Under the thighs of a person on a lifting seat, this piece softens a flat steel deck and the bare sheet edge along its front; the sitter weighs up to 80 kg. The deck runs 162.5 mm back from the inside of a front lip 3.4 mm thick, which is level with it, and the lip is flat for 407 mm of its width before it curves up to a horn at each side. A second pad begins 2.3 mm behind the deck's rear edge, two sets are needed a year, and the surface is wiped clean between users.

The front edge is what would hurt, so the pad covers the lip and overhangs it by 4 mm. From there it runs to the rear edge of the deck, 170 mm in all, and stops short of the second pad.

It is 400 mm wide, which keeps it on the flat part of the lip and off the rising horns.

Closed-cell foam does not soak up sweat or cleaner. A thickness of 12 mm is enough here: 800 N spread over 170 x 400 mm is about 12 kPa. At this number it is cut from sheet with a knife, with no tool to pay for. The 12 mm corner radii leave no sharp tips to peel, and the flat underside is glued to the deck.

The part in FreeCAD (millimetres):

```python
"""Seat pad. x points to the rear, with the inside of the front lip at x = -152.5; z = 0 is the top of the deck."""

import FreeCAD as App
import Part
from FreeCAD import Vector

SIDE_ENDS = (-48, 256)
TRAY_T = 3.42
TRAY_PLAY = 0.5
TRAY_IN = SIDE_ENDS[1] - SIDE_ENDS[0] + 2 * TRAY_PLAY
DECK_REAR = 10
PAD_T, PAD_OVER, PAD_W, PAD_R = 12, 4, 400, 12  # lies on the deck and over the front lip

front = -TRAY_IN / 2 - TRAY_T - PAD_OVER
pad = Part.makeBox(DECK_REAR - front, PAD_W, PAD_T, Vector(front, -PAD_W / 2, 0))
corners = [e for e in pad.Edges if e.BoundBox.ZLength > PAD_T / 2]
pad = pad.makeFillet(PAD_R, corners)

result = pad
Part.show(result)
```
